Rear body section of a servomotor. It carries the floating bearing, the resolver and two connectors. Lengths run rearward from its front joint face; y is up from the shaft's axis.

- Stator housing: register 91.05, 4.5 deep. Four M4 tie bolts at (28.5, 46) and its quarter turns reach 6.5 in, at up to 4.9 kN.
- Bearing 35 × 11, front at 0.5, then 2.3 for a 190 N spring; O-ring cord 1.5 round it.
- Resolver 36.83 × 16.1, front at 19, clamped by three M3 screws.
- Cover: joint at 43, spigot 88.94 × 3, O-ring 1.5, M4 screws at (27, 42) and its quarter turns, 6 in.
- Connectors: 25 square at y = 50, x = ±18.5, 22 back; M2.5 screws 19.8 apart, 5 in; plugs need 14 mm holes.
- Headers 7.1 × 12.1 at 98° and 5.6 × 6.6 at 77°, radius 32.5, stand up to 17.
- One M4 earth screw.
- Winding's end: 83 across, bore 50.8, reaches 9.5 in.
- Outline: 100 square like the stator housing's, its corners open for M8 mounting screws at (40.7, 40.7) and its quarter turns, on 15 mm washers.

Radial load 183 N; 117 °C; 3,000 a year.

With a bearing wall in the middle and rooms on both sides, this is a casting: A356 from a gravity die, its sides leaning 0.75° so that it leaves the die. The hot tie bolts could strip as-cast threads, so it gets a T6 treatment before it is cut.

The spigot (91.05 js6, 4 long) and the 35.01 mm bearing seat are turned in one clamping from the front. The seat is deep enough for bearing and spring, and its O-ring groove stops the outer ring from creeping. The wall behind is 3.5 mm thick, with a crescent window 12 wide at radius 32.5 for both headers.

From the rear come the resolver's seat, 36.86 across, and the cover's register. The three clamp bosses end 0.3 mm below the resolver's back, so the clamps bear on the resolver first. The top is milled flat at y = 50 for the connectors' seals. The tie bolts' holes stop 10 deep, so the top one ends just short of a connector screw.

CAD program (build123d, mm):

```python
"""Rear housing. z runs rearward from the motor's mounting face, so the front joint face lies at z = 112 (HOUSING_END)."""

from math import atan2, cos, degrees, hypot, radians, sin, tan
from build123d import *

FLANGE = 100
TIE_AT = (28.5, 46)
BODY, FLAT, FLUTE_AT, FLUTE_R, EDGE_R = FLANGE, 65, 33.2, 7.5, 1  # the flutes clear M8 screws on washers ISO 7092
GROOVE_PITCH, GROOVE_R, GROOVE_DEPTH = 14.4, 1.2, 0.8
HOUSING_END, REAR_END, COVER_END = 112, 155, 171
COVER_SCREW_AT = (27, 42)
REAR_DRAFT = 0.75  # the rear housing's sides lean in so that it leaves the die
SIDE_DRAFT, CORE_DRAFT = 2, 2.5
STOCK, LEAD_IN, CAST_R = 1.2, 0.5, 1.6  # machining stock, lead-in chamfers and cast fillets
REGISTER_D, REGISTER_PLAY, REGISTER_DEPTH = 89, 0.06, 4.5
PILOT_H = 4
PILOT_BORE = 85
STATOR_REGISTER_D = 91  # at both ends of the stator housing, clear of its keyway
REGISTER_SWELL = 0.05  # the stator, shrunk into its housing, widens the register at this end
FRONT_PILOT_D, REAR_PILOT_D = STATOR_REGISTER_D, STATOR_REGISTER_D + REGISTER_SWELL
RECESS_W = 2
RECESS_DEPTH = 1.15
RECESS_D = REGISTER_D + 2 * RECESS_W
TIE_THREAD = (4, 0.7, 3.3, 8.9, 10)
COVER_THREAD = (4, 0.7, 3.3, 8.3, 9.4)
EARTH_THREAD = (4, 0.7, 3.3, 9.5, 11)
CLAMP_THREAD = (3, 0.5, 2.5, 9, 10.5)
SOCKET_THREAD = (2.5, 0.45, 2.05, 6.7, 7.4)
FRONT_BEARING = (20, 47, 14)
REAR_BEARING, REAR_BEARING_Z = (15, 35, 11), 112.5
WAVE_GAP, FLOAT_PLAY = 2.3, 0.01
WAVE_SEAT_Z = REAR_BEARING_Z + REAR_BEARING[2] + WAVE_GAP
CREEP_GROOVE_W = 2
CREEP_GROOVE_DEPTH = 1.25
CREEP_GROOVE_Z = 117
CREEP_GROOVE_D, FRONT_CREEP_D = (bearing[1] + 2 * CREEP_GROOVE_DEPTH for bearing in (REAR_BEARING, FRONT_BEARING))
RIB_T = 4.5
WEB_Z, WEB_T, REAR_HUB_D, WEB_BORE = 123, 3.5, 43, 27
WINDOW_R, WINDOW_W, WINDOW_ARC = 32.5, 12, (55, 135)
RESOLVER_L = 16.1
RESOLVER_Z = 131
RESOLVER_SEAT_D, RESOLVER_RELIEF_D, RESOLVER_RELIEF_Z = 36.86, 33, 129
RESOLVER_END = RESOLVER_Z + RESOLVER_L
BOSS_END = RESOLVER_END - 0.3  # the resolver stands proud, so that the clamp washers bear on it first
CLAMP_R = 21.5
CLAMP_ANGLES = (30, 150, 270)
CLAMP_BOSS_D = 7.5
EARTH_AT = (-32, -6)
EARTH_BOSS_D = 9
EARTH_Z = 136
REAR_RIB_ANGLES, REAR_RIB_Z = (0, 225, 270, 315), 136
SOCKET_Z, SOCKET_SPACING = 134, 37
BASE_PITCH = 19.8
LEAD_HOLE = 14


def polar(r, angle):
    return r * cos(radians(angle)), r * sin(radians(angle))


def turned(point, angle):
    return polar(hypot(*point), degrees(atan2(point[1], point[0])) + angle)


def pinwheel(point):
    return [turned(point, 90 * k) for k in range(4)]


def lean(angle, height):
    return tan(radians(angle)) * height


def section(points):
    """A half section to revolve about z, through (r, z), or (r, z, radius) at a rounded corner."""
    with BuildSketch(mode=Mode.PRIVATE) as sketch:
        Polygon(*[p[:2] for p in points], align=None)
        for r, z, radius in [p for p in points if len(p) == 3]:
            fillet(sketch.vertices().sort_by_distance((r, z, 0))[0], radius)
    return Plane.XZ * sketch.sketch


def cut_away(contour, side):
    """What the lathe takes off: everything from a contour, which runs inward, to one side along z."""
    far = contour[0][1] + 60 * side
    return section([*contour, (contour[-1][0], far), (contour[0][0], far)])


def tapped_hole(thread):
    """A blind tapped hole from z = 0 downward, with a countersunk mouth."""
    d, pitch, drill, thread_depth, depth = thread
    mouth = pitch / 2
    with BuildPart(mode=Mode.PRIVATE) as hole:
        revolve(section([(0, 0), (d / 2 + mouth, 0), (d / 2, -mouth), (d / 2, -thread_depth), (drill / 2, -thread_depth),
                         (drill / 2, -depth), (0, -depth)]), Axis.Z)
    return hole.part


TIES, COVER_SCREWS = pinwheel(TIE_AT), pinwheel(COVER_SCREW_AT)
CLAMPS = [polar(CLAMP_R, a) for a in CLAMP_ANGLES]
POWER_X, SIGNAL_X = -SOCKET_SPACING / 2, SOCKET_SPACING / 2
BASE_HOLES = [(a * BASE_PITCH / 2, b * BASE_PITCH / 2) for a, b in ((1, 1), (-1, 1), (-1, -1), (1, -1))]
SOCKET_SCREWS = [(x + a, SOCKET_Z + b) for x in (POWER_X, SIGNAL_X) for a, b in BASE_HOLES]
BODY_GROOVES = [GROOVE_PITCH * (k - 1.5) for k in range(4)]
ON_BASE = (Align.CENTER, Align.CENTER, Align.MIN)
OUTSIDE = 75  # a radius beyond every corner
PILOT_R, FRONT_PILOT_R, REAR_PILOT_R = (d / 2 for d in (REGISTER_D - REGISTER_PLAY, FRONT_PILOT_D, REAR_PILOT_D))


def body_outline(grooves, inset=0.0, pad=0.0):
    """The square with its fluted corners and grooved sides. A pad raises the top side and leaves it plain."""
    half, flat, flute = BODY / 2 - inset, FLAT / 2 - inset, FLUTE_AT - inset
    corners = [turned(p, 90 * k) for k in range(4) for p in ((half, flat), (flute, flute), (flat, half))]
    corners = [(x, y + pad * (y > half - 1)) for x, y in corners]
    with BuildSketch(mode=Mode.PRIVATE) as outline:
        Polygon(*corners, align=None)
        by_radius = outline.vertices().sort_by_distance((0, 0, 0))
        fillet(by_radius[:4], FLUTE_R + inset)
        fillet(outline.vertices().filter_by(lambda v: max(abs(v.X), abs(v.Y)) > half - 0.01), EDGE_R)
        sides = (0, 180, 270) if pad else (0, 90, 180, 270)
        with Locations([turned((half + GROOVE_R - GROOVE_DEPTH, g), side) for side in sides for g in grooves]):
            Circle(GROOVE_R, mode=Mode.SUBTRACT)
    return outline.sketch


def pilot(face_z, height, r=PILOT_R):
    """Turned contour of a joint face and its spigot, from outside inward; height is signed."""
    tip, lead = face_z + height, LEAD_IN if height > 0 else -LEAD_IN
    return [(OUTSIDE, face_z), (r, face_z), (r, tip - lead), (r - LEAD_IN, tip), (PILOT_BORE / 2 - 2, tip)]


def register(face_z, way, d=REGISTER_D):
    """Turned contour of a joint face, its O-ring recess and its register, which go in along way."""
    floor, r = face_z + way * RECESS_DEPTH, d / 2
    return [(OUTSIDE, face_z), (r + RECESS_W, face_z), (r + RECESS_W, floor), (r + 0.3, floor), (r, floor + way * 0.3),
            (r, face_z + way * REGISTER_DEPTH)]


def ribbed_room(hub_r, wall_r, floor_z, top_z, rib_z, rib_angles):
    """The hollow between a hub and a wall, whose radii are given at the floor: drafted, with radial ribs, all corners rounded."""
    draft = lean(CORE_DRAFT, top_z - floor_z)
    with BuildPart(mode=Mode.PRIVATE) as room:
        revolve(section([(hub_r - draft, top_z), (hub_r, floor_z), (wall_r, floor_z), (wall_r + draft, top_z)]), Axis.Z)
        with BuildSketch(Plane.XY.offset(floor_z)):
            with Locations([Location(polar((hub_r + wall_r) / 2, a), a) for a in rib_angles]):
                Rectangle(wall_r - hub_r + RIB_T, RIB_T)
        extrude(amount=rib_z - floor_z, taper=CORE_DRAFT, mode=Mode.SUBTRACT)
        fillet(room.edges().filter_by(lambda edge: edge.bounding_box().max.Z < top_z - 1), CAST_R)
    return room.part


def cast_pilot(parting, tip, r=PILOT_R):
    """The as-cast outside of a spigot, from its tip to the joint face."""
    root = r + STOCK + lean(SIDE_DRAFT, abs(tip - parting))
    return [(r + STOCK, tip), (root, parting, CAST_R), (root + CAST_R + 0.2, parting)]


REAR_PARTING, REAR_INSET = HOUSING_END - STOCK, lean(REAR_DRAFT, REAR_END - HOUSING_END)
REAR_SEAT_R, REAR_CORES_MEET = (REAR_BEARING[1] + FLOAT_PLAY) / 2, WAVE_SEAT_Z + 2
REAR_FRONT = pilot(HOUSING_END, -PILOT_H, REAR_PILOT_R)
REAR_BEARING_BORE = [(REAR_HUB_D / 2 + 2, HOUSING_END), (REAR_SEAT_R + LEAD_IN, HOUSING_END), (REAR_SEAT_R, HOUSING_END + LEAD_IN),
                     (REAR_SEAT_R, WAVE_SEAT_Z), (WEB_BORE / 2, WAVE_SEAT_Z), (WEB_BORE / 2, RESOLVER_Z)]
REAR_BACK = [*register(REAR_END, -1), (PILOT_BORE / 2, REAR_END - REGISTER_DEPTH)]
RESOLVER_BORE = [(CLAMP_R + CLAMP_BOSS_D / 2 + 1, BOSS_END), (RESOLVER_SEAT_D / 2 + LEAD_IN, BOSS_END),
                 (RESOLVER_SEAT_D / 2, BOSS_END - LEAD_IN), (RESOLVER_SEAT_D / 2, RESOLVER_Z), (RESOLVER_RELIEF_D / 2, RESOLVER_Z),
                 (RESOLVER_RELIEF_D / 2, RESOLVER_RELIEF_Z), (WEB_BORE / 2 - 1, RESOLVER_RELIEF_Z)]


def rear_housing_casting():
    back, web_back, boss_end, pilot_end = REAR_END + STOCK, WEB_Z + WEB_T, BOSS_END + STOCK, HOUSING_END - PILOT_H - STOCK
    hub_r, room_r, seat_r, resolver_r = REAR_HUB_D / 2, REGISTER_D / 2 - STOCK, REAR_SEAT_R - STOCK, RESOLVER_SEAT_D / 2 - STOCK
    with BuildPart(mode=Mode.PRIVATE) as casting:
        with BuildSketch(Plane.XY.offset(REAR_PARTING)):
            add(body_outline(BODY_GROOVES, pad=REAR_INSET + STOCK))
        extrude(amount=back - REAR_PARTING, taper=REAR_DRAFT)
        Hole(PILOT_R, depth=COVER_END)
        # spigot, bearing wall, bearing hub and resolver seat
        revolve(section([
            *cast_pilot(REAR_PARTING, pilot_end, REAR_PILOT_R)[::-1], (PILOT_BORE / 2 + 0.1, pilot_end),
            (PILOT_BORE / 2 - lean(SIDE_DRAFT, WEB_Z - pilot_end), WEB_Z, CAST_R),
            (hub_r + lean(SIDE_DRAFT, WEB_Z - REAR_PARTING), WEB_Z, CAST_R), (hub_r, REAR_PARTING), (seat_r, REAR_PARTING),
            (seat_r - lean(CORE_DRAFT, WAVE_SEAT_Z - HOUSING_END), WAVE_SEAT_Z - STOCK, CAST_R), (WEB_BORE / 2 - STOCK, WAVE_SEAT_Z - STOCK),
            (WEB_BORE / 2 - STOCK - 0.2, REAR_CORES_MEET), (WEB_BORE / 2 - STOCK, RESOLVER_RELIEF_Z + STOCK),
            (resolver_r - lean(CORE_DRAFT, RESOLVER_L), RESOLVER_Z + STOCK, CAST_R), (resolver_r, boss_end),
            (hub_r + 2, boss_end), (room_r - 1, back), (RECESS_D / 2, back)]), Axis.Z)
        # the ribbed room for the leads, and bosses for the resolver's clamps, the earth screw and the inner connector screws
        add(ribbed_room(hub_r + 0.5 + lean(CORE_DRAFT, boss_end - web_back), room_r - lean(CORE_DRAFT, back - web_back), web_back,
                        back + 1, REAR_RIB_Z, REAR_RIB_ANGLES), mode=Mode.SUBTRACT)
        foot = web_back - 1
        for places, d, top in ((CLAMPS, CLAMP_BOSS_D, boss_end), ([EARTH_AT], EARTH_BOSS_D, EARTH_Z + STOCK),
                               ([(side * (SIGNAL_X - BASE_PITCH / 2), PILOT_BORE / 2) for side in (-1, 1)], 4, boss_end)):
            with Locations([(x, y, foot) for x, y in places]):
                Cone(d / 2 + lean(SIDE_DRAFT, top - foot), d / 2, top - foot, align=ON_BASE)
        # crescent window for the stator's two headers
        for z, width in ((WEB_Z, WINDOW_W - 0.6), (web_back, WINDOW_W)):
            with BuildSketch(Plane.XY.offset(z)):
                SlotArc(Edge.make_circle(WINDOW_R, start_angle=WINDOW_ARC[0], end_angle=WINDOW_ARC[1]), width)
        loft(mode=Mode.SUBTRACT)
    return casting.part


pad = Plane((0, BODY / 2, 0), x_dir=(-1, 0, 0), z_dir=(0, 1, 0))
with BuildPart() as housing:
    add(rear_housing_casting())
    revolve(cut_away(REAR_FRONT, -1), Axis.Z, mode=Mode.SUBTRACT)
    revolve(cut_away([*REAR_BEARING_BORE, (0, RESOLVER_Z)], -1), Axis.Z, mode=Mode.SUBTRACT)
    with Locations((0, 0, CREEP_GROOVE_Z)):
        Cylinder(CREEP_GROOVE_D / 2, CREEP_GROOVE_W, align=ON_BASE, mode=Mode.SUBTRACT)
    revolve(cut_away(REAR_BACK, 1), Axis.Z, mode=Mode.SUBTRACT)
    revolve(cut_away(RESOLVER_BORE, 1), Axis.Z, mode=Mode.SUBTRACT)
    # connector pad, lead holes and screws
    split(bisect_by=pad, keep=Keep.BOTTOM)
    with Locations(pad):
        with Locations([(x, SOCKET_Z) for x in (POWER_X, SIGNAL_X)]):
            CounterSinkHole(LEAD_HOLE / 2, LEAD_HOLE / 2 + 0.4, depth=BODY / 2 - WINDOW_R, counter_sink_angle=90)
        with Locations(SOCKET_SCREWS):
            add(tapped_hole(SOCKET_THREAD), mode=Mode.SUBTRACT)
    with Locations([Location((x, y, HOUSING_END), (180, 0, 0)) for x, y in TIES]):
        add(tapped_hole(TIE_THREAD), mode=Mode.SUBTRACT)
    with Locations([(x, y, REAR_END) for x, y in COVER_SCREWS]):
        add(tapped_hole(COVER_THREAD), mode=Mode.SUBTRACT)
    with Locations([(x, y, BOSS_END) for x, y in CLAMPS]):
        add(tapped_hole(CLAMP_THREAD), mode=Mode.SUBTRACT)
    with Locations((*EARTH_AT, EARTH_Z)):
        Cylinder(EARTH_BOSS_D / 2 + 0.5, 2 * STOCK, align=ON_BASE, mode=Mode.SUBTRACT)
        add(tapped_hole(EARTH_THREAD), mode=Mode.SUBTRACT)

result = housing.part
```
